A pump's pusher must grip its lead screw and let go at the press of a finger. Your part does both.

It slides in a 15 mm blind bore that crosses the screw at a right angle. Measured from the screw's axis along the bore, the mouth is at +57 mm and the floor at -37.5. The last 0.5 mm before the floor is drilled but not reamed, and only 14.5 mm across. The screw is stainless, 3/8-24 with 29° Acme flanks, and pushes with up to 300 N along its own axis.

A coil spring bears on the floor and drives the part toward the mouth, into engagement: 9 mm outside, 52 mm free, 0.63 N/mm. Pressing must take less than 20 N and free the thread by at least 0.3 mm all round. After a stall the pump backs the screw off, so that the finger works against the spring alone. The part must not fall out. Hands and ethanol touch the outer end. 400 a year.

Nut and button become one bar, turned from C360 brass, which runs well on stainless and cuts cleanly. It is 14.9 mm across, with 0.1 mm of play, and 96.5 mm long.

The screw passes through a window, so the bar is captive. Half of the window is threaded. The other half is a 10.5 mm clearance hole set 2.5 mm toward the button. Pressing by 2.5 mm centres that hole on the screw, 0.49 mm clear all round, and the tail meets the bore's floor. Eleven to fourteen turns of thread engage over about half the circumference, at roughly 4 MPa.

A 9.5 mm bore, 27 mm deep, holds the spring. Its fitted length is 29.5 mm, which gives (52 - 29.5) × 0.63 = 14 N, and 16 N when pressed.

The button stands 4.5 mm proud and still 2 mm when pressed. Both ends are chamfered by 1 mm. At the tail this leaves 13.9 mm across where the bore narrows to 14.5, so the bar reaches the floor.

The part in CadQuery (millimetres):

```python
"""Half nut. Release button and half nut in one: z runs to the button, the screw lies along x."""

import cadquery as cq

BACK = -57
SCREW_D = 9.525
SCREW_CLEAR_D = 10.5
NUT_D, NUT_PLAY, NUT_TAIL, BUTTON_OUT, RELEASE = 15, 0.1, 35, 4.5, 2.5
NUT_CHAMFER = 1
SPRING_SEAT_D = 9.5
SPRING_SEAT = 27

nut = (
    cq.Workplane("XY", origin=(0, 0, -NUT_TAIL))
    .circle((NUT_D - NUT_PLAY) / 2)
    .extrude(NUT_TAIL - BACK + BUTTON_OUT)
    .edges("%CIRCLE")
    .chamfer(NUT_CHAMFER)
    .faces("<Z")
    .workplane()
    .hole(SPRING_SEAT_D, SPRING_SEAT)
)

# 3/8-24 Acme thread, and the window that frees it
window = (
    cq.Workplane("YZ")
    .circle(SCREW_D / 2)
    .extrude(NUT_D, both=True)
    .union(
        cq.Workplane("YZ")
        .moveTo(0, RELEASE)
        .circle(SCREW_CLEAR_D / 2)
        .extrude(NUT_D, both=True)
    )
)

result = nut.cut(window)
```
